We need the housing for a small spring bolt that keeps a foam hatch shut on a model-size aircraft. Take the hatch's end face and the bolt's axis as datum; the axis lies 5.6 mm below the outer skin.

The bolt is 4 mm across and 11 mm long, with its shoulder 1 mm inside the end face at rest. It must slide back 4 mm and stop at both ends. An M2 screw stands up from it as the finger knob, 6.5 mm behind the end face at rest. Behind the bolt sits a spring 3.6 mm across, 11 mm long at rest (3.1 N) and 7 mm when drawn back (5.6 N).

The hatch offers a foam pad 32 mm wide, 30 mm long and 13 mm deep. A careless thumb may push with 20 N. It lives outdoors in full sun. 6,000 a year.

Foam can't guide a bolt or hold a spring, so one moulding does both and spreads the force into the pad. ASA stands the sun, and injection moulding suits 6,000 a year.

A plate of 20 x 25 x 2 mm is let into the skin, stands 0.4 mm proud of it and is glued to the foam. About 300 mm² of its underside bears beside the barrel, so a 20 N push gives 0.07 MPa.

Under it hangs a barrel 7.6 mm across. The bore is blind and 23 mm deep: 11 for the spring, 11 for the bolt and 1 for the setback. It starts at 4.2 mm and widens to 4.6 at the mouth, which lets the slide draw.

The knob runs in a slot 2.3 mm wide and 6.1 mm long. With a 2 mm screw that gives the 4 mm of travel, and the slot's ends are the stops, so no further piece keeps the bolt in.

CAD program (build123d, mm):

```python
"""Latch body. Origin: on the bolt's axis at the hatch's end face."""

import math
from build123d import *

DRAFT = 0.6
WALL, PLAY = 2, 0.2
LATCH = (20, 25)
BOLT_DOWN = 6
BOLT_D = 4
BOLT_TRAVEL = 4
KNOB_AT = 6.5
LATCH_BORE, BARREL_D = 23, 7.6


def round_bar(start, way, length, d, d_end=None):
    plane = Plane(start, z_dir=way)
    return Solid.make_cone(d / 2, d_end / 2, length, plane) if d_end else Solid.make_cylinder(d / 2, length, plane)


def drafted(d, long):
    """The diameter that d grows to over a length of draft."""
    return d + 2 * long * math.tan(math.radians(DRAFT))


def latch_bore():
    return round_bar((0, -LATCH_BORE, 0), (0, 1, 0), LATCH_BORE, BOLT_D + PLAY, drafted(BOLT_D + PLAY, LATCH_BORE * 0.85))


def latch_slot():
    """The knob's slot, whose ends stop the bolt."""
    with BuildPart() as slot:
        with BuildSketch():
            with Locations((0, -KNOB_AT - BOLT_TRAVEL / 2)):
                SlotOverall(BOLT_TRAVEL + 2.1, 2.3, rotation=90)
        extrude(amount=BOLT_DOWN, taper=-DRAFT)
    return slot.part


half = BARREL_D / 2
with BuildPart() as latch:
    with BuildSketch(Plane.XY.offset(BOLT_DOWN)):
        with Locations((0, -LATCH[1] / 2)):
            RectangleRounded(*LATCH, 1)
    extrude(amount=-WALL)
    with BuildSketch(Plane.XZ):
        Circle(half)
        Polygon((-half, 0), (half, 0), (half + 0.1, BOLT_DOWN - WALL), (-half - 0.1, BOLT_DOWN - WALL), align=None)
    extrude(amount=LATCH[1])
    add(latch_bore(), mode=Mode.SUBTRACT)
    add(latch_slot(), mode=Mode.SUBTRACT)

result = latch.part
```
